Each palletizing robot has two of these joint bodies in its arm, 600 a year. Heights run along the joint's axis from where the branch axis crosses it. Below sits a reducer, Ø134 and 39 long, its back at −67 with a Ø72 pilot and sixteen M6 threads on Ø87, screwed from above. A seal on its turning flange needs a Ø137 bore; the next link begins at −114. Above stand a Ø118 motor and its electronics, up to 66, with motor leads rising 74 mm out, opposite the branch. The motor's base seats at −59 with a Ø72 pilot of its own, and the reducer's sixteen screws hold it too. The branch face, 118 mm out, takes either another joint (twenty M5 on Ø124) or an arm end (eight M8 on Ø76), each with a Ø5 dowel on Ø124 and a Ø56 pilot, through which the arm's cables pass. A cover is held by M4 screws at (58, ±31) height 83 and (−82, ±48) height 33, the branch being positive. Peak torque is 800 N m. Dust and splashes occur.

A hollow tee with a closed room for leads suits a sand casting round one core; milling it from solid would cut away most of the block. A356 casts well in thin walls and takes threads.

The body is Ø148 round the reducer, which leaves 5.5 mm of wall outside the seal's bore. The wall is as thick above the reducer, where it carries the 800 N m to the branch with about 5 MPa in shear. Above the reducer the body swells by 37 mm away from the branch. Without that, the inner wall at 68.5 mm would stand in the way of leads at 74 mm.

An 8 mm bulkhead separates reducer and motor. Its sixteen holes let the screws come from the motor's side, and one Ø72 bore centres both.

The branch flange is 14 mm thick and carries both screw circles, so one casting serves both places. Four lugs hold the cover's threads. Output, cover side and branch are then machined, and the rest is painted.

The part in build123d (millimetres):

```python
"""Elbow housing."""

import math
from functools import cache
from types import SimpleNamespace as Sizes
from build123d import *

SEAM_GAP = 1
PLATE = 9
PCB = 1.6
BEARING_WIDTH = 7
UPPER_PILLAR = 12
SEAL = Sizes(lip=0.15, land=2.5, width=3, depth=1, play=0.6)  # the seam's dust ring: its lip's preload, and its groove; the reducer has its own grease seals
WINDING = 5


def joint_size(**given):
    """One size of joint. Its axis is z, the output at -z, the cap at +z, the branch along +x."""
    j = Sizes(**given)
    j.r = j.d / 2
    j.face_z = -j.seam - SEAM_GAP
    j.gear_z = j.face_z + j.flange
    j.bulkhead_z = j.gear_z + j.gear_length
    j.carrier_z = j.bulkhead_z + j.bulkhead
    j.stator_z = j.carrier_z + j.floor + j.fix.d + 2
    j.plate_z = j.stator_z + j.stator_length + 3
    j.stack_z = j.stator_z + j.stator_length - WINDING
    j.brake_z = j.plate_z + PLATE
    j.reader_z = j.brake_z + j.brake_length + 8
    j.drive_z = j.reader_z + PCB + UPPER_PILLAR
    j.tube_end_z = j.drive_z + 4
    j.nose_z = j.gear_z + 5
    j.bearing_z = (j.carrier_z + j.floor - BEARING_WIDTH, j.plate_z - 2)
    j.key_z = (j.nose_z + 7, j.brake_z + j.brake_length / 2)
    j.skirt_d = j.gear_d + 3
    j.flange_d = j.skirt_d - 2 * SEAL.play
    j.lugs = [(x0 + j.lug_r * math.cos(math.radians(a)), side * j.lug_r * math.sin(math.radians(a)), j.cap - depth, side * a)
              for x0, a, depth in ((0, 28, j.shallow), (-j.bulge, 133, j.deep)) for side in (1, -1)]
    return j


def screws_on(circle, count, d, length):
    return Sizes(circle=circle, count=count, d=d, length=length)


SHOULDER = joint_size(
    name="Shoulder", d=188, bulge=46, seam=120, cap=120, branch=126, step=78, blend=18, crown=20, deep=84, shallow=26, slope=(-92, 28),
    wall=6.5, cap_wall=3, lug_r=85.5, small=4, branch_flange=16, mouth=62, flange=10, dowel=6, bulkhead=10, pilot=96, floor=8,
    gear_d=174, gear_length=48, ring_length=32, spline_d=140, roller=5, flex_d=127, size=50, ratio=160, gear_grams=5600,
    out=screws_on(162, 24, 6, 55), fix=screws_on(114, 16, 8, 30), link=screws_on(80, 8, 8, 30),
    carrier_d=148, stator_d=132, stator_bore=88, stator_length=42, hub=60, watts=1500, motor_torque=8.6, lead=5, stator_grams=1900,
    shaft=45, bearing_d=58, bearing="6809", tube=32, tube_bore=28, brake_d=104, brake_length=26, brake_torque=15, drive_d=150, amps=80,
    rated=1090, peak=1530, speed=120)
ELBOW = joint_size(
    name="Elbow", d=148, bulge=37, seam=113, cap=103, branch=118, step=68, blend=10, crown=16, deep=70, shallow=20, slope=(-68, 24),
    wall=5.5, cap_wall=3, lug_r=66, small=4, branch_flange=14, mouth=56, flange=8, dowel=5, bulkhead=8, pilot=72, floor=7,
    gear_d=134, gear_length=39, ring_length=26, spline_d=110, roller=4, flex_d=100, size=40, ratio=120, gear_grams=2900,
    out=screws_on(124, 20, 5, 45), fix=screws_on(87, 16, 6, 25), link=screws_on(76, 8, 8, 30),
    carrier_d=118, stator_d=102, stator_bore=66, stator_length=38, hub=46, watts=1000, motor_torque=4.8, lead=4, stator_grams=1100,
    shaft=35, bearing_d=47, bearing="6807", tube=25, tube_bore=22, brake_d=84, brake_length=26, brake_torque=8, drive_d=120, amps=50,
    rated=460, peak=800, speed=150)
WRIST = joint_size(
    name="Wrist", d=110, bulge=27, seam=75, cap=97, branch=77, step=42, blend=12, crown=12, deep=60, shallow=21, slope=(-35, 22),
    wall=5, cap_wall=2.5, lug_r=47.5, small=3, branch_flange=12, mouth=44, flange=8, dowel=4, bulkhead=7, pilot=48, floor=7,
    gear_d=98, gear_length=29, ring_length=20, spline_d=75, roller=3, flex_d=64, size=25, ratio=100, gear_grams=1100,
    out=screws_on(89, 12, 4, 35), fix=screws_on(60, 12, 4, 20), link=screws_on(58, 8, 5, 20),
    carrier_d=84, stator_d=70, stator_bore=44, stator_length=28, hub=32, watts=400, motor_torque=1.1, lead=2.5, stator_grams=380,
    shaft=25, bearing_d=37, bearing="6805", tube=18, tube_bore=16, brake_d=62, brake_length=20, brake_torque=1.5, drive_d=84, amps=20,
    rated=87, peak=200, speed=180)
JOINT_SIZES = (SHOULDER, ELBOW, WRIST)
G_EIGHTH, G_QUARTER = 9.73, 13.16  # ISO 228 G1/8 and G1/4
UP, DOWN = (Align.CENTER, Align.CENTER, Align.MIN), (Align.CENTER, Align.CENTER, Align.MAX)
PITCH = {2.5: 0.45, 3: 0.5, 4: 0.7, 5: 0.8, 6: 1, 8: 1.25, 10: 1.5, 16: 2, G_EIGHTH: 0.907, G_QUARTER: 1.337}
CLEAR = {2.5: 2.9, 3: 3.4, 4: 4.5, 5: 5.5, 6: 6.6, 8: 9, 10: 11}
DRILL_POINT = math.tan(math.radians(20))


def outline(points, plane=Plane.XY):
    """A closed outline; a third number rounds that corner."""
    with BuildSketch(plane) as sketch:
        Polygon(*[p[:2] for p in points], align=None)
        for x, y, radius in (p for p in points if len(p) == 3):
            fillet(sketch.vertices().sort_by_distance((x, y, 0))[0], radius)
    return sketch.sketch


def section(points, edge=0.5):
    """Half the section of a round piece, as (radius, z), with lead-in chamfers on its square outside corners."""
    turn = math.copysign(1, sum(a[0] * b[1] - a[1] * b[0] for a, b in zip(points, points[1:] + points[:1])))
    corners = []
    for before, p, after in zip(points[-1:] + points, points, points[1:] + points[:1]):
        a, b = (Vector(q[0] - p[0], q[1] - p[1]) for q in (before, after))
        square = abs(a.normalized().dot(b.normalized())) < 0.01 and a.cross(b).Z * turn < 0
        if edge and square and len(p) == 2 and p[0] > 0 and min(a.length, b.length) > 2.2 * edge:
            corners += [(p[0] + v.normalized().X * edge, p[1] + v.normalized().Y * edge) for v in (a, b)]
        else:
            corners.append(p)
    return outline(corners, Plane.XZ)


def around(circle, count, z=0, start=None):
    """Places on a bolt circle; the first lies half a step off +x unless start says otherwise."""
    start = 180 / count if start is None else start
    return [Rot(0, 0, start + 360 * k / count) * Pos(circle / 2, 0, z) for k in range(count)]


def facing(origin, z_dir, x_dir=None):
    return Location(Plane(origin=origin, z_dir=z_dir, x_dir=x_dir))


def drill(places, d, depth):
    """Plain holes, or tapped holes right through, down from each place."""
    with Locations(*places):
        Cylinder(d / 2, depth, align=DOWN, mode=Mode.SUBTRACT)


def blind(places, d, depth, tapped=True):
    """Blind holes that end in the drill's point; under a thread the core hole runs on for three pitches."""
    core, bottom = (round(d - PITCH[d], 1) / 2, -depth - 3 * PITCH[d]) if tapped else (d / 2, -depth)
    steps = [(d / 2, -depth), (core, -depth)] if tapped else []
    with BuildPart() as hole:
        revolve(section([(0, 0), (d / 2, 0), *steps, (core, bottom), (0, bottom - core * DRILL_POINT)], 0), Axis.Z)
    with Locations(*places):
        add(hole.part, mode=Mode.SUBTRACT)


def half_oval(radius, bulge, z):
    with BuildSketch(Plane.XY.offset(z)) as sketch:
        with BuildLine():
            Polyline((-bulge, radius), (0, radius), (0, -radius), (-bulge, -radius))
            ThreePointArc((-bulge, -radius), (-bulge - radius, 0), (-bulge, radius))
        make_face()
    return sketch.sketch


STEP_CURVE = [(0, 0), (0.03, 0.13), (0.12, 0.25), (0.3, 0.36), (0.5, 0.46), (0.7, 0.57), (0.88, 0.71), (0.97, 0.86), (1, 1)]  # out, up


def tee(j, inside=False):
    """The skin of a joint, or the room inside it: a round neck that swells to an oval, and a branch blended into it."""
    wall = j.wall * inside
    r, branch, rise = j.r - wall, j.branch - j.branch_flange * inside, 0.6 * j.bulge
    low = -j.step - rise / 2 + wall
    with BuildPart() as front:
        with Locations((0, 0, -j.seam)):
            Cylinder(r, j.seam + j.cap, rotation=(0, 0, 180), align=UP)
        with Locations(Plane.YZ):
            Cone(r - 4, r, branch, rotation=(0, 0, 90), align=UP)
        fillet(front.edges().filter_by(GeomType.BSPLINE), 4 if inside else j.blend)
        split(bisect_by=Plane.YZ)
    with BuildPart() as body:
        extrude(half_oval(r, 0.5, -j.seam), j.seam + low)
        loft([half_oval(r, 0.5 + (j.bulge - 0.5) * out, low + rise * up) for out, up in STEP_CURVE])
        extrude(half_oval(r, j.bulge, low + rise), j.cap - low - rise)
        add(front.part)
    return body.part


def over_rim(j):
    """All that lies above the rim, which is deep at the bulge and slopes up toward the branch."""
    far, deep, shallow = 2 * j.d, j.cap - j.deep, j.cap - j.shallow
    with BuildPart() as space:
        extrude(outline([(-far, deep), (j.slope[0], deep), (j.slope[1], shallow), (far, shallow), (far, far), (-far, far)], Plane.XZ), far, both=True)
    return space.part


def lug_outline(j, lug, radius, z):
    x, y, _, angle = lug
    with BuildSketch(Plane.XY.offset(z)) as sketch:
        with Locations(Pos(x, y) * Rot(0, 0, angle) * Pos(6, 0)):
            SlotCenterToCenter(12, 2 * radius)
    return sketch.sketch


@cache
def housing_room(name):
    """The cored room behind the bulkhead, with the lugs for the cap standing in it."""
    j = next(size for size in JOINT_SIZES if size.name == name)
    with BuildPart() as room:
        add(tee(j, inside=True))
        with Locations((0, 0, j.carrier_z - 1.5)):
            Cylinder(j.r + 1, j.d, align=DOWN, mode=Mode.SUBTRACT)
        with Locations((0, 0, j.carrier_z)):
            Cylinder(pad_diameter(j) / 2, 3, align=DOWN, mode=Mode.SUBTRACT)
        for lug in j.lugs:
            extrude(lug_outline(j, lug, j.small + 1.5, lug[2] - 14), 40, mode=Mode.SUBTRACT)
    return room.part


def pad_diameter(j):
    return j.fix.circle + 2 * j.fix.d + 4


def dowel_place(j, z=0):
    return Pos(j.out.circle / 2, 0, z)


def branch_face(j):
    return facing((j.branch, 0, 0), (1, 0, 0), (0, 0, 1))


j = ELBOW

with BuildPart() as part:
    add(tee(j))
    add(housing_room(j.name), mode=Mode.SUBTRACT)
    add(over_rim(j), mode=Mode.SUBTRACT)
    # Skirt round the reducer, and the pilot bore that reducer and motor share
    revolve(section([(0, -j.seam), (j.skirt_d / 2 + 0.5, -j.seam), (j.skirt_d / 2, 0.5 - j.seam), (j.skirt_d / 2, j.bulkhead_z),
                     (j.pilot / 2 + 0.5, j.bulkhead_z), (j.pilot / 2, j.bulkhead_z + 0.5), (j.pilot / 2, j.carrier_z - 0.5), (j.pilot / 2 + 0.5, j.carrier_z), (0, j.carrier_z)], 0), Axis.Z, mode=Mode.SUBTRACT)
    drill(around(j.fix.circle, j.fix.count, j.carrier_z), CLEAR[j.fix.d], j.bulkhead)
    # The branch takes either the next joint's output or a link end
    face, deep = branch_face(j), j.branch_flange + 1
    revolve(face * section([(0, 0), (j.mouth / 2 + 0.5, 0), (j.mouth / 2, -0.5), (j.mouth / 2, -deep), (0, -deep)], 0), Axis.X, mode=Mode.SUBTRACT)
    for screws in (j.out, j.link):
        drill([face * p for p in around(screws.circle, screws.count)], screws.d, deep)
    drill([face * dowel_place(j)], j.dowel, deep)
    blind([lug[:3] for lug in j.lugs], j.small, 8)

result = part.part
```
